Two side plates join a pallet truck's lifting cylinder to its forks. Datum: x from the forks' load face, z from the floor, forks raised.
- Load: the cylinder pushes up with 27.5 kN at most, shared by the two plates, through a cross plate whose underside lies at z = 765 and reaches back to x = -180.
- Back plate: rear face at x = -12.7, from z = 136 up.
- Heel beam: z 217 to 232.9, back to x = -60; it runs through unbroken. Its underside is fixed by the plates on which it lies.
- Brace: on each plate's outer side, a 9.53 mm plate slopes from the back plate at z = 155 up to the heel beam at x = -49. It is welded to the side plate and closes a box, which needs a vent.
- Guide link: 20 mm pin at (-95, 520), up to 10 kN for both plates.
- Cylinder pin: axis at (-150, 725). It has a 31 mm head and must pass through sideways, with its clip and a 35 mm shim ring.
- A fixed lug in the same plane reaches x = -124 at z = 408. As the forks lower, the plate sinks 109 mm past it and ends 10 mm further forward.
- 400 a year.

Each plate takes 13.7 kN at its top rear corner and must bring it forward to the back plate. A flat S355 plate, 9.53 mm thick, does this in its own plane. Laser cutting gives the outline; the link's bore is reamed after welding so that both plates line up.

The front edge runs from z = 136 to 765, broken only at the heel beam, for a long joint to the back plate. At the top the plate reaches back to x = -180 under the cross plate. Below the cylinder pin it steps forward to x = -121, which keeps it clear of the fixed lug.

A slot lets the plate straddle the heel beam. Rolled plate of this size may be about 1 mm thicker than its nominal 15.88 mm, and a slot with 0.3 mm of play over the nominal size would then be 0.7 mm too tight. So the slot is 17.2 mm high, which leaves 0.3 mm with the thickest beam. The added 1 mm lies at the top, as the beam's underside stays at z = 217; above a beam of nominal thickness it stays open, and the weld bridges it. The foot continues to the forks' underside and carries the brace. A 16 mm hole relieves the corner between beam and back plate, and vents the box behind the brace.

The 38 mm hole at the cylinder's axis carries nothing. It only lets the pin's 31 mm head, its clip and the 35 mm shim ring through. At the link, 5 kN on 20 x 9.53 mm is 26 MPa.

The part in FreeCAD (millimetres):

```python
"""Upright, drawn flat: x is the brief's x, y is the brief's z, and the thickness runs along the program's z from 0."""

import FreeCAD as App
import Part
from FreeCAD import Vector

T10 = 9.53
T13 = 12.7
T16 = 15.88
FORK_H = 64
FORK_TOP = 200
BACK_X = -T13
FORK_BOTTOM = FORK_TOP - FORK_H
BEAM_Z, BEAM_DEEP, YOKE_Z, YOKE_X = 217, -60, 765, -180
UPRIGHT_FOOT, UPRIGHT_PLAY, HEEL_VENT = (-95, -24), 0.3, 16  # first, x of the upright's rear edge at the heel beam's underside and at the forks' underside
BEAM_TOP = BEAM_Z + T16
BEAM_OVER = 1  # rolled plate may be this much thicker than its nominal size
PIN = 20
LINK = Vector(-95, 520, 0)
RAM_TOP = Vector(-150, 725, 0)


def holes(d, *places):
    """Round holes through the plate, as cylinders to cut."""
    return [Part.makeCylinder(d / 2, T10 + 2, Vector(p.x, p.y, -1)) for p in places]


points = [
    (UPRIGHT_FOOT[0], BEAM_Z), (UPRIGHT_FOOT[1], FORK_BOTTOM), (BACK_X, FORK_BOTTOM), (BACK_X, YOKE_Z), (YOKE_X, YOKE_Z), (YOKE_X, RAM_TOP.y - 30),
    (LINK.x - 26, RAM_TOP.y - 80), (LINK.x - 26, LINK.y - 20),
]
outline = Part.makePolygon([Vector(x, y, 0) for x, y in points + points[:1]])
upright = Part.Face(outline).extrude(Vector(0, 0, T10))

cuts = [Part.makeBox(UPRIGHT_PLAY - BEAM_DEEP, BEAM_TOP + BEAM_OVER - BEAM_Z + UPRIGHT_PLAY, T10 + 2,
                     Vector(BEAM_DEEP - UPRIGHT_PLAY, BEAM_Z - UPRIGHT_PLAY, -1))]  # it straddles the heel beam, even a thick one
cuts += holes(HEEL_VENT, Vector(BACK_X, BEAM_Z, 0))
cuts += holes(PIN, LINK)
cuts += holes(38, RAM_TOP)  # the cylinder's pin goes in through here
for tool in cuts:
    upright = upright.cut(tool)

result = upright.removeSplitter()
Part.show(result)
```
